Between a robot's 5.2 kg battery pack and the steel floor of its hull lies a layer that keeps the pack from rattling and chafing. The pack's flat underside measures 128 by 260 mm, and a strap holds it down so that 2 mm remain between pack and floor; the robot drives over kerbs in a dry, closed hull. The yearly number is 120.

The layer must stay pressed in a 2 mm gap, so it has to start thicker and give way softly. I take 3 mm foam, which the strap squeezes by a third. It then keeps pushing back and holds the pack against the strap over bumps.

The pad is 118 by 250 mm, 5 mm inside the pack's edge all round, so the squeezed foam does not creep out beside the pack. To keep the pack against the strap, the squeezed foam must push back harder than the pack presses on it: 51 N / 0.0295 m² = 1.7 kPa at rest, and four times that, 7 kPa, in a jolt of 3 g. Very soft open-cell foam can fall short of this, so I take a soft closed-cell EPDM foam that gives 14 to 35 kPa at a quarter's squeeze, and more at a third.

Corners have a radius of 8 mm, so that they do not lift or tear when the pack is lowered into place. The shape is flat with no holes. It is laser-cut from sheet, needs no tool of its own, and is glued to the floor.

The part in OpenSCAD (millimetres):

```openscad
// Battery pad.

$fn = 96;

BATTERY = [128, 260, 70];
PAD_T = 3;

module slab(x0, x1, y0, y1, radius = 0) {
    translate([x0 + radius, y0 + radius])
        offset(r = radius)
            square([x1 - x0 - 2 * radius, y1 - y0 - 2 * radius]);
}

linear_extrude(PAD_T)
    slab(5 - BATTERY[0] / 2, BATTERY[0] / 2 - 5, 5 - BATTERY[1] / 2, BATTERY[1] / 2 - 5, 8);
```
